- One of two bars on which a robot's 100 kg payload is bolted.
- Datum: the robot's centre, x to its left, y rearward, depths below the mounting face.
- Payload: M6 screws from above at x = −107, y = ±120 and ±360.
- Support: the hull carries it 34 mm below, only where y is beyond ±209. M6 nuts wait there at x = −107, y = ±230 and ±300.
- Deck plate: 3 mm thick, its top 8 mm down, its edge at x = −91. It must be held along its whole length.
- Outer side, at x = −116.5: a 1.5 mm band with M5 screws 22 mm down at y = −357, −331, 351 and 377. A side wing pulls up against it with M5 screws from inside, also 22 mm down, at y = ±60 and ±180. The band's corners have a 13.5 mm inside radius and its ends lie at y = ±398.5.
- Knocks reach three times the weight. Outdoors, 150 a year.

A long bar with the same groove from end to end is a case for extrusion, and 6063-T6 gives a clean section that takes threads. The section is 34 mm high with a 16.5 mm web. A 3.6 mm groove on the inner side takes the deck plate's edge, with a foot below it and a lip above.

Between supports the rail spans 418 mm. If the four inner payload screws take three times the weight, each presses with 3 × 245 N, 89 mm from the support: 65 N m, or about 30 MPa where the web is drilled for them.

The payload threads are 12 mm deep, two diameters, because aluminium threads are reused often here. Four countersunk holes run right through to the hull's nuts, with their heads flush with the mounting face. The band gets tapped holes, the wing plain through holes. The bar is sawn to 796 mm, and its outer corners are routed to 13.5 mm to follow the band.

The part in build123d (millimetres):

```python
"""Right rail. z is the height above the ground; the mounting face lies at z = 419."""

from build123d import *

SKIN = 1.5
CLEAR = {3: 3.4, 4: 4.5, 5: 5.5, 6: 6.6, 8: 9, 10: 11}
PITCH = {3: 0.5, 4: 0.7, 5: 0.8, 6: 1, 8: 1.25, 10: 1.5, 12: 1.75, 16: 2}
COWL_Z = 385
DECK_X, DECK_Y, DECK_R, DECK_Z, DECK_T, RAIL_Z = 118, 400, 15, 411, 3, 419
RAIL_OUT, RAIL_WEB, RAIL_TOP_X, RAIL_FOOT_X, RAIL_GROOVE_X, RAIL_HOLE_X = DECK_X - SKIN, 100, 97, 86, 92, 107
RAIL_L = 2 * (DECK_Y - SKIN) - 1
RAIL_SCREWS, PAYLOAD_HOLES, WING_SCREWS = (-300, -230, 230, 300), (-360, -120, 120, 360), (-180, -60, 60, 180)
SKIRT_SCREW_Z, FRONT_SKIRT_SCREWS, REAR_SKIRT_SCREWS = 397, (-357, -331), (351, 377)
X = Vector(1, 0, 0)


def on(origin, z_dir, x_dir=None):
    """The place whose z axis points along z_dir."""
    return Location(Plane(origin, x_dir=x_dir, z_dir=z_dir))


def outline(*points, mode=Mode.ADD):
    """A polygon in the open sketch, whichever way round its corners are given."""
    area = sum(a[0] * b[1] - b[0] * a[1] for a, b in zip(points, points[1:] + points[:1]))
    Polygon(*(points if area > 0 else points[::-1]), align=None, mode=mode)


def pierce(d, spots, along, depth=12):
    """Round holes through the sheet at spots of the open part."""
    with Locations(*[on(p, along) for p in spots]):
        Cylinder(d / 2, depth, mode=Mode.SUBTRACT)


def turned(*profile):
    """The solid of revolution about z of a profile of (radius, z)."""
    return Solid.revolve(Face(Wire.make_polygon([(r, 0, z) for r, z in profile])), 360, Axis.Z)


def tapped(m, depth):
    """A blind tapped hole from z = 0 down: thread, three pitches of core hole, drill point."""
    core, floor = round(m - PITCH[m], 1) / 2, depth + 3 * PITCH[m]
    return turned((0, 0), (m / 2, 0), (m / 2, -depth), (core, -depth), (core, -floor), (0, -floor - 0.6 * core))


RAIL_SECTION = [(RAIL_OUT, COWL_Z), (RAIL_OUT, RAIL_Z), (RAIL_TOP_X, RAIL_Z), (RAIL_FOOT_X + 1.5, DECK_Z + 1.6), (RAIL_FOOT_X + 1.5, DECK_Z + 0.6), (RAIL_GROOVE_X, DECK_Z + 0.6),
                (RAIL_GROOVE_X, DECK_Z - DECK_T), (RAIL_FOOT_X, DECK_Z - DECK_T), (RAIL_FOOT_X, DECK_Z - DECK_T - 4), (RAIL_WEB, DECK_Z - DECK_T - 4), (RAIL_WEB, COWL_Z)]
SKIRT_SCREWS = FRONT_SKIRT_SCREWS + REAR_SKIRT_SCREWS
hand = -1

with BuildPart() as bar:
    with BuildSketch(Plane.XZ):
        outline(*[(hand * x, z) for x, z in RAIL_SECTION])
    extrude(amount=RAIL_L / 2, both=True)
    fillet(bar.edges().filter_by(Axis.Z).filter_by(lambda e: abs(e.center().X) > RAIL_OUT - 1), DECK_R - SKIN)
    with Locations(*[(hand * RAIL_HOLE_X, y, RAIL_Z) for y in RAIL_SCREWS]):
        CounterSinkHole(CLEAR[6] / 2, 6.72, counter_sink_angle=90)
    with Locations(*[(hand * RAIL_HOLE_X, y, RAIL_Z) for y in PAYLOAD_HOLES]):
        add(tapped(6, 12), mode=Mode.SUBTRACT)  # M6 for the payload
    with Locations(*[on((hand * RAIL_OUT, y, SKIRT_SCREW_Z), X * hand) for y in SKIRT_SCREWS]):
        add(tapped(5, 10), mode=Mode.SUBTRACT)
    pierce(CLEAR[5], [(hand * RAIL_HOLE_X, y, SKIRT_SCREW_Z) for y in WING_SCREWS], X, 24)

result = bar.part
```
